- Closes the back of a brush channel in a brass holder, backs the brush's spring, and passes the brush's 250 A from its braid's terminal into the holder.
- Datum: the holder's rear face; sideways from the holder's centre line, up from the channel's mid-height.
- Channel: from 2 to 42.2 sideways, 32 high. The holder ends at 55.
- Braid: 4.5 thick, leaving the channel between 2.75 and 7.25. It must come out together with its brush and terminal.
- Spring: 26 mm across, centred at 25, 39 N at most; its end seat lies 3 behind the datum.
- M6 threads at 48.5 sideways, ±8 up. The terminal's flat palm lies on the cap's back, under the same screws.
- A second channel is the same, turned by 180°.
- 600 a year.

The braid has to leave the channel without being threaded through anything, so the cap must not close it fully. It starts 8 mm from the centre line, which leaves a 6 mm gap for the 4.5 mm braid, and is held at its outer side only.

That makes it a cantilever for the spring: 39 N at 17 mm from the channel's edge, on a section 32 × 8 mm, gives 2 MPa. The thickness is set by the spring's seat, a pocket 27 mm across and 3 mm deep, which leaves 5 mm behind it.

The current goes straight through the cap under the two screws. It lands on about 340 mm² of the holder, or 0.7 A/mm². Brass C360 suits that, matches the holder and mills quickly from flat bar.

The outline is 47 × 32 mm with 3 mm corners. It is symmetrical about mid-height, so the same cap, turned half round, fits the second channel.

CAD program (CadQuery, mm):

```python
"""Brush cap."""

import cadquery as cq

CLEAR = {3: 3.4, 4: 4.5, 5: 5.5, 6: 6.6, 8: 9, 10: 11, 12: 13.5}
BRUSH_H = 32
HOLDER_W = 110
BRUSH_CAP_X, BRUSH_CAP_T, BRUSH_CAP_POCKET, BRUSH_CAP_BOLT_X, BRUSH_CAP_PITCH = 8, 8, 3, 48.5, 16
SPRING_X = 25
SPRING_D = 26

CAP_BOLTS = [(BRUSH_CAP_BOLT_X, s * BRUSH_CAP_PITCH / 2) for s in (-1, 1)]

cap = (
    cq.Workplane("XY", origin=(BRUSH_CAP_X, 0, -BRUSH_CAP_T))
    .box(HOLDER_W / 2 - BRUSH_CAP_X, BRUSH_H, BRUSH_CAP_T, centered=(False, True, False))
    .edges("|Z")
    .fillet(3)
    .faces(">Z")
    .workplane(origin=(0, 0, 0))
    .pushPoints(CAP_BOLTS)
    .hole(CLEAR[6])
    .faces(">Z")
    .workplane(origin=(0, 0, 0))
    .center(SPRING_X, 0)
    .circle(SPRING_D / 2 + 0.5)
    .cutBlind(-BRUSH_CAP_POCKET)
)

result = cap
```
